This plug turns in an upright PFA barrel and sends a pump's flow either to the outlet or back to the bottle. Heights are from the barrel's lower face.

- Barrel: bore 8.96 mm from 6.8 to 31.3, flaring to 9.6 at the foot. The plug goes in from below, where a cover leaves 13.8 mm across.
- Passages: supply from behind at 25.8, 2.55 mm; outlet in front at 25.8, 2.5 mm; return behind at 11.3, 3.3 mm.
- Lever: its underside is at 37.5 and its 8.5 mm socket ends at 43.8, with flats 2.85 mm in front of the axis and 3.25 mm behind it when the lever points forward. Two snap barbs reach in to 3.85 mm from the axis and catch upward at 33.8. The lever stands 0.3 mm above the spout and can sink no further than that.

With the lever forward, flow goes to the outlet; a quarter turn clockwise from above returns it. Pressure reaches 3.8 bar. No rubber seals: 20% hydrochloric acid, ethanol, steam. 20,000 a year.

Without rubber, the plug must seal by its own fit. PTFE slides easily and resists everything listed. At 9 mm it is 0.04 mm tight in the barrel, which gives about 0.75 MPa, above the 0.38 MPa of a blocked stroke. PTFE does not melt-mould, so the plug is turned from rod, then milled and cross-drilled.

A 2.5 mm cross hole at 25.8 mm joins supply and outlet. A quarter turn away lies a groove, 3 mm wide and 1.1 mm deep, that spans the heights of supply and return. Between hole and groove 4.3 mm of surface is left to seal.

A foot 12.4 mm across and 2 mm thick lies under the barrel and stops the plug from rising; the lever stops it from sinking more than 0.3 mm. The stem is 8.5 mm, so it passes the barrel freely. It has a groove 0.4 mm deep for the barbs, and flats at 2.8 and 3.2 mm, which take the lever one way only.

CAD program (FreeCAD, mm):

```python
"""Plug. Tight in the barrel, which seals it. Lever forward: the cross hole feeds the outlet. A quarter turn: the groove feeds the return.

The barrel's lower face is at z = 11.2 here, and the front is toward -Y."""

import math

import FreeCAD as App
import Part
from FreeCAD import Vector

PASSAGE = 3
RETURN_H = 22.5
DISC_D = 12.4
DISC_LOW = 9.2
DISC_R = 1.4
BARREL_LOW = 11.2
PLUG_D = 9
PORT_H, PORT_D, BYPASS_FLOOR, STEM_D, STEM_TOP = 37, 2.5, 3.4, 8.5, 55
STEM_FLATS, STEM_GROOVE, STEM_GROOVE_W, STEM_BARB = (-2.8, 3.2), 43, 2, 0.4  # unequal flats take the lever one way only
PAD_TOP = 48.4
PLUG_SIDE = [(STEM_D / 2 - 0.4, STEM_TOP), (STEM_D / 2, STEM_TOP - 0.8), (STEM_D / 2, STEM_GROOVE), (PLUG_D / 2, STEM_GROOVE - 1.2),
             (PLUG_D / 2, BARREL_LOW), (DISC_D / 2, BARREL_LOW)]


def upright(radius, height):
    """Point (radius, height) about the upright axis."""
    return Vector(radius, 0, height)


def spin(wire):
    """Revolves a half section."""
    return Part.Face(wire).revolve(Vector(0, 0, 0), Vector(0, 0, 1), 360)


neck, catch = STEM_D / 2 - STEM_BARB, STEM_GROOVE + STEM_GROOVE_W

# body, with the rounded lower rim of the disc
rim = DISC_D / 2 - DISC_R
bend = DISC_R * math.sqrt(0.5)
side = Part.makePolygon([upright(*c) for c in [(rim, DISC_LOW), (0, DISC_LOW), (0, STEM_TOP), *PLUG_SIDE, (DISC_D / 2, DISC_LOW + DISC_R)]])
rounding = Part.Arc(upright(DISC_D / 2, DISC_LOW + DISC_R),
                    upright(rim + bend, DISC_LOW + DISC_R - bend),
                    upright(rim, DISC_LOW)).toShape()
plug = spin(Part.Wire(side.Edges + [rounding]))

# cross hole
port = Part.makeCylinder(PORT_D / 2, 2 * PLUG_D, Vector(0, -PLUG_D, PORT_H), Vector(0, 1, 0))

# return groove
r = PASSAGE / 2
a, b = Vector(-BYPASS_FLOOR, -r, RETURN_H), Vector(-BYPASS_FLOOR, -r, PORT_H)
c, d = Vector(-BYPASS_FLOOR, r, PORT_H), Vector(-BYPASS_FLOOR, r, RETURN_H)
slot = Part.Wire([
    Part.LineSegment(a, b).toShape(),
    Part.Arc(b, Vector(-BYPASS_FLOOR, 0, PORT_H + r), c).toShape(),
    Part.LineSegment(c, d).toShape(),
    Part.Arc(d, Vector(-BYPASS_FLOOR, 0, RETURN_H - r), a).toShape(),
])
bypass = Part.Face(slot).extrude(Vector(-PLUG_D, 0, 0))

# stem groove
groove = spin(Part.makePolygon([upright(*c) for c in [
    (neck, STEM_GROOVE), (STEM_D, STEM_GROOVE), (neck + 2, catch + 2), (neck, catch), (neck, STEM_GROOVE)]]))

# stem flats
flats = [Part.makeBox(STEM_D, STEM_D, 10, Vector(-STEM_D / 2, y, PAD_TOP)) for y in (STEM_FLATS[0] - STEM_D, STEM_FLATS[1])]

for tool in [port, bypass, groove, *flats]:
    plug = plug.cut(tool)

result = plug
Part.show(result)
```
